- Finger piece for the power switch at the back of a toy's head.
- Datum: middle of the slide switch's top face; X along the travel, Z outward.
- Switch lever: 1.5 mm square, top at Z 3.0, moves 1 mm either way from the middle. The switch has its own end stops.
- Housing wall: from Z 1.8 to Z 4.2, with a slot 8 mm along X and 6.8 mm wide, centred on the datum.
- Parents move it with a fingertip, about 3 N; a toddler must not be able to pull it out or see into the slot.
- 50,000 a year, fitted by hand before the housing closes.

A cap that is trapped needs no fastener and can't be pulled off. It is a small ABS moulding with a flat base of 13 x 9 x 1.4 mm that lies between switch and housing wall, with 0.4 mm of play in all.

At either end of the travel the base still covers the slot by 1.5 mm, and by 1.1 mm at the sides. The finger piece on it is 5 x 6 mm. It keeps 0.5 mm from the slot's end, so the switch's own stops end the stroke and the housing never loads the cap. It stands about 1 mm out of the wall, enough for a fingertip but little for a child to grip.

A 1.7 mm square pocket drops over the lever with 0.1 mm a side at its mouth. The flat underside is the parting face, and the mould opens straight.

The part in CadQuery (millimetres):

```python
"""Switch cap. Z = 0 lies on the switch's body"""

import cadquery as cq

DRAFT = 0.7

socket = cq.Workplane("XY", origin=(0, 0, -0.1)).rect(1.7, 1.7).extrude(3.4, taper=DRAFT)

result = (
    cq.Workplane("XY")
    .rect(13, 9)
    .extrude(1.4, taper=DRAFT)
    .faces(">Z")
    .workplane()
    .rect(5, 6)
    .extrude(3.8, taper=DRAFT)
    .cut(socket)
)
```
